Where the cutter's round ram leaves the head's housing, a cloth boot keeps wet garnet out. The boot's upper cuff needs something to be clipped to. That is this part.

The housing's floor is aluminium, 12 mm thick, with a 54 mm H7 hole on the ram's axis. The ram is 40 mm in diameter and moves 150 mm up and down. Rails guide it, so nothing here may touch it. The cuff has a 54 mm bore, is 8 mm long and is held by a hose clip under the floor. The boot pulls downward as it stretches, and the part must not follow. Above the floor, the ram's block comes down to 18 mm and a little lower on its buffer, so stay below 8 mm there. We build 60 a year.

A flanged sleeve suits the round hole and the round cuff, so I turn it from 6061 bar, the same metal as the floor.

It is pressed in from above. Its 54.08 mm seat is tight in the 54 mm H7 hole, and a flange of 60 x 2 mm rests on the floor. The boot's pull therefore seats it harder, and no screw or glue is needed. The flange uses 2 mm of the room under the ram's block.

The sleeve runs through the 12 mm floor and 8 mm beyond, as long as the cuff. A 1 mm chamfer at its lower end starts both the press fit and the cuff. The 42 mm bore leaves 1 mm all round the ram. The wall is then 6 mm, which the hose clip cannot crush.

The model, in build123d:

```python
"""Boot collar. Pressed into the Z floor from above, so that the boot pulls it onto its flange."""

from build123d import *

Z_FLOOR_T = 12
RAM_D = 40
COLLAR_D = 54
COLLAR_FLANGE = (60, 2)
COLLAR_H = 8


def turned(outline, mode=Mode.ADD):
    """Revolves an outline of (diameter, z) about z."""
    with BuildSketch(Plane.XZ) as half:
        Polygon(*[(d / 2, z) for d, z in outline], align=None)
    revolve(half.sketch, Axis.Z, mode=mode)


seat, (flange, t), bore = COLLAR_D + 0.08, COLLAR_FLANGE, RAM_D + 2
with BuildPart() as collar:
    turned([(bore, -COLLAR_H), (seat - 2, -COLLAR_H), (seat, 1 - COLLAR_H), (seat, Z_FLOOR_T), (flange, Z_FLOOR_T), (flange, Z_FLOOR_T + t), (bore, Z_FLOOR_T + t)])

result = collar.part
```
